On top of a driverless truck stands a 30-inch screen. This part carries it, and closes its housing from behind. Datum: the mounting surface below, heights upward, y from the middle, mm.

- Monitor, 6.2 kg: four M6 on a 200 square, centred at 228.
- Camera: two M6 at y ±45, 490.
- Front shell: rim 754 wide, from 8 up to 502 at the sides and 544 in the middle; M6 inserts at (±357, 55), (±357, 410) and (±200, 495).
- Truck: four M8 threads at y ±70 and ±190, 38 behind the monitor's mounting face. The base there is 456 wide and open to the rear.

Someone may push the top edge with 200 N. All screws must be reachable from behind or above. 150 a year.

One sheet does both jobs: it stands up as the rear wall and turns back at the bottom as a foot. It is S235, laser-cut with all its holes and bent once on the brake, so there is no weld to pull the face out of flat.

The push sets the thickness. 200 N at 544 mm is 109 N·m; across the 450 mm foot, less its four bolt holes, 4 mm of steel bends to about 100 MPa.

The foot points backward, 62 mm deep. Its bolts then lie behind the screen, where a key reaches them from above with the housing closed. It is 450 mm wide, to stay on the base.

The wall follows the shell's rim, so the two edges line up all round. Monitor, camera and shell are each held by screws from behind, through 6.6 mm holes, and none shows at the front.

The model, in build123d:

```python
"""Screen back. X runs across the truck, against the brief's y. Y is the height above the floor; the mounting surface lies at Y = 1170.
Z points to the viewer, and the monitor's mounting face is Z = 0."""

import math
from functools import cache
from build123d import *

BOTH = (-1, 1)
CLEAR = {3: 3.4, 4: 4.5, 5: 5.5, 6: 6.6, 8: 9, 10: 11, 12: 13.5, 16: 17.5, 20: 22}


def pairs(*spots):
    """Each spot and its mirror image across the truck's middle."""
    return [(x, side * y) for x, y in spots for side in BOTH]


def twins(*spots):
    """Each spot of an upright plate and its mirror image to the left."""
    return [(side * u, v) for u, v in spots for side in BOTH]


def corners_of(width, height, centre=(0, 0)):
    return [(centre[0] + a * width / 2, centre[1] + b * height / 2) for a in BOTH for b in BOTH]


HOOD_TOP = 1168
FASCIA_T = 2
SCREEN_X = -960
SCREEN_BACK_T = 4
SCREEN_OUTLINE = [(377, 1178, 14), (377, 1672, 45), (215, 1714, 500)]
WINDOW_Z = 1398
CAMERA_Z = 1660
SCREEN_FOOT_Z, SCREEN_FOOT_Y, SCREEN_FOOT_L = HOOD_TOP + FASCIA_T, 225, 62
SCREEN_BOLTS = pairs((SCREEN_X + 38, 70), (SCREEN_X + 38, 190))
SCREEN_BOSSES = twins((357, 1225), (357, 1580), (200, 1665))
VESA = corners_of(200, 200, (0, WINDOW_Z))  # VESA 200
CAMERA_SCREWS = twins((45, CAMERA_Z))
UNDER_Z = (Align.CENTER, Align.CENTER, Align.MAX)
PY = (0, 1, 0)


def outline(*corners):
    """A face through corners (x, y), or (x, y, r): rounded with radius r, or chamfered where r is negative."""
    points, runs = [Vector(c[0], c[1]) for c in corners], []
    for k, (corner, p) in enumerate(zip(corners, points)):
        r = corner[2] if len(corner) > 2 else 0
        a, b = (points[k - 1] - p).normalized(), (points[(k + 1) % len(points)] - p).normalized()
        half = math.radians(a.get_angle(b)) / 2
        leg = r / math.tan(half) if r > 0 else -r
        runs.append((p + a * leg, p + (a + b).normalized() * (r / math.sin(half) - r) if r > 0 else None, p + b * leg))
    edges = []
    for (start, middle, end), following in zip(runs, runs[1:] + runs[:1]):
        if start != end:
            edges.append(Edge.make_line(start, end) if middle is None else Edge.make_three_point_arc(start, middle, end))
        if end != following[0]:
            edges.append(Edge.make_line(end, following[0]))
    face = Face(Wire(edges))
    return face if face.normal_at().Z > 0 else -face


def about_y(*half):
    """An outline that is the same on both sides of the Y axis."""
    return outline(*half, *[(-c[0], *c[1:]) for c in reversed(half)])


def section(*corners):
    """The half section of a round piece, through corners (diameter, z) or (diameter, z, edge)."""
    return Plane.XZ * outline(*[(c[0] / 2, *c[1:]) for c in corners])


def facing(point, way):
    return Plane(point, z_dir=way).location


@cache
def blind_hole(d, depth, core=None, core_depth=0):
    """The room of a drilled hole below z = 0; a tapped one has its core drilled deeper."""
    last, end = (core, core_depth) if core else (d, depth)
    steps = [(d, 0), (d, -depth)] + ([(core, -depth), (core, -core_depth)] if core else [])
    return Solid.revolve(section((0, 0), *steps, (0, -end - 0.3 * last)), 360, Axis.Z)


def drill(d, places, depth=None):
    with Locations(*places):
        if depth:
            add(blind_hole(d, depth), mode=Mode.SUBTRACT)
        else:
            Hole(d / 2)


def pocket(d, places, depth):
    with Locations(*places):
        Cylinder(d / 2, depth, align=UNDER_Z, mode=Mode.SUBTRACT)


t, low, bend = SCREEN_BACK_T, SCREEN_FOOT_Z, SCREEN_OUTLINE[0][1]
with BuildPart() as back:
    extrude(about_y(*SCREEN_OUTLINE), amount=-t)
    extrude(Plane.ZY * outline((0, bend), (0, low, 2 * t), (-SCREEN_FOOT_L, low), (-SCREEN_FOOT_L, low + t), (-t, low + t, t), (-t, bend)), amount=SCREEN_FOOT_Y, both=True)
    drill(CLEAR[6], SCREEN_BOSSES + VESA + CAMERA_SCREWS)
    pocket(CLEAR[8], [facing((y, low + t, SCREEN_X - x), PY) for x, y in SCREEN_BOLTS], t)

result = back.part
```
